A thumb key is wanted that tells an electronic pipette to throw off its tips. It should be easy to tell from the grey menu keys.

Origin: on the axis of its switch, at the front surface of the face; x right, y up, z outwards. The face is 1.6 mm thick. Its opening runs 0.2 mm outside a six-cornered outline: (3.2, 8.6), (−1.1, 2.6), (−8.6, −8.4), (−1.3, −5.2), (4.1, 0.3), (7.4, 8.4), with rounded corners. The switch's plunger, Ø2, ends at z = −4.5, moves 0.25 mm and needs 2.5 N; its dome returns the key.

The key is laid in from behind before the circuit board closes the space. It must work when pressed anywhere, must never hold the switch down, and must not fall out. Gloved use, ethanol wipes, 3,000 a year.

The outline is long, with its ends some 10 mm from the switch, so the key must work as a loose lever, not as a guided plunger. I mould it in violet ABS.

A flange 0.8 mm thick reaches 0.6 mm beyond the cap and cannot pass the opening. Its top is at z = −1.9, which leaves 0.3 mm to the back of the face, so the face never pushes the key onto the switch. A thumb at the far corner tips the cap until the opposite flange meets the face, and from then on the key levers the plunger down.

A cross-shaped stem, 2 mm across, reaches to z = −4.5. The cap stands 1.6 mm proud, still 1.35 when pressed over the stem, with a 0.5 mm rounded edge. It is hollow from behind, with a 1.4 mm roof and walls of about 1 mm, to avoid sink marks. A 0.8 mm web through the stem braces it.

To keep sink marks off the top, ribs under a 1.4 mm roof should be no thicker than some 60% of it, 0.8 mm. A 1.2 mm web would be 86% of the roof, and a solid Ø2 stem thicker than the roof itself. So the web is 0.8 mm thick and the stem a cross of two 0.8 mm ribs; where they cross, the plastic measures some 1.1 mm, still less than the roof. With upright walls, the 2.9 mm deep hollow would cling to the mould's core, so hollow, web and stem have 0.6° of draft. This brings the ribs down to 0.7 mm at the stem's tip.

CAD program (CadQuery, mm):

```python
"""Right eject key. The switch's axis, the brief's origin, stands here at x = 13, y = -30.6; z is the same."""

from math import radians, tan
import cadquery as cq

WALL = 1.6
DRAFT = 0.6  # degrees, on hollow, web and stem
RIB = 0.8  # some 60% of the roof over the hollow, against sink marks
BOARD_TOP = -7
KEY_PLAY = 0.3  # between a flange and its seat, so that no switch is held down
KEY_TOP, KEY_FLANGE, KEY_HOLLOW, KEY_SEAT = 1.6, 0.8, 2.9, -WALL - KEY_PLAY
EJECT_PLAN, EJECT_STEM = [(16.2, -22), (11.9, -28), (4.4, -39), (11.7, -35.8), (17.1, -30.3), (20.4, -22.2)], (13, -30.6)
SWITCH_H = 2.5
BUTTON_D = 2


def post(start, d, length, way=(0, 0, 1), draft=-DRAFT):
    """A round post or hole that narrows along its way (widens, with a positive draft)."""
    end_radius = d / 2 + length * tan(radians(draft))
    return cq.Workplane(obj=cq.Solid.makeCone(d / 2, end_radius, length, cq.Vector(*start), cq.Vector(*way)))


def key_outline(corners, z, grow=0.0):
    """The rounded plan of a key at height z, ready to extrude."""
    points = [cq.Vector(*corner) for corner in corners]
    outline = cq.Face.makeFromWires(cq.Wire.makePolygon(points, close=True))
    for k, corner in enumerate(points):
        blunt = (points[k - 1] - corner).getAngle(points[(k + 1) % len(points)] - corner) > radians(140)
        vertex = min(outline.Vertices(), key=lambda v: (v.Center() - corner).Length)
        outline = outline.fillet2D(14 if blunt else 1, [vertex])
    wire = outline.outerWire()
    if grow:
        wire = wire.offset2D(grow)[0]
    return cq.Workplane("XY", origin=(0, 0, z)).add(wire.moved(cq.Location((0, 0, z)))).toPending()


corners = EJECT_PLAN
stem = EJECT_STEM
key_bottom = KEY_SEAT - KEY_FLANGE

cap = key_outline(corners, KEY_SEAT).extrude(KEY_TOP - KEY_SEAT, taper=1)
cap = cap.faces(">Z").edges().fillet(0.5)
flange = key_outline(corners, key_bottom, 0.6).extrude(KEY_FLANGE)

# two crossed ribs, rooted in the roof, narrow toward the switch
stem_top = KEY_TOP - 1
stem_length = stem_top - BOARD_TOP - SWITCH_H
web = cq.Workplane("XY", origin=(*stem, stem_top)).rect(20, RIB).extrude(-stem_length, taper=DRAFT)
cross_rib = cq.Workplane("XY", origin=(*stem, stem_top)).rect(RIB, 20).extrude(-stem_length, taper=DRAFT)

# the hollow leaves the web across the key; the stem is what a round post holds of both ribs
hollow = key_outline(corners, key_bottom, -1.05).extrude(KEY_HOLLOW, taper=DRAFT).cut(web)
stem_cross = post((*stem, stem_top), BUTTON_D, stem_length, (0, 0, -1)).intersect(web.union(cross_rib))

result = (
    cap.union(flange)
    .cut(hollow)
    .union(stem_cross)
)
```
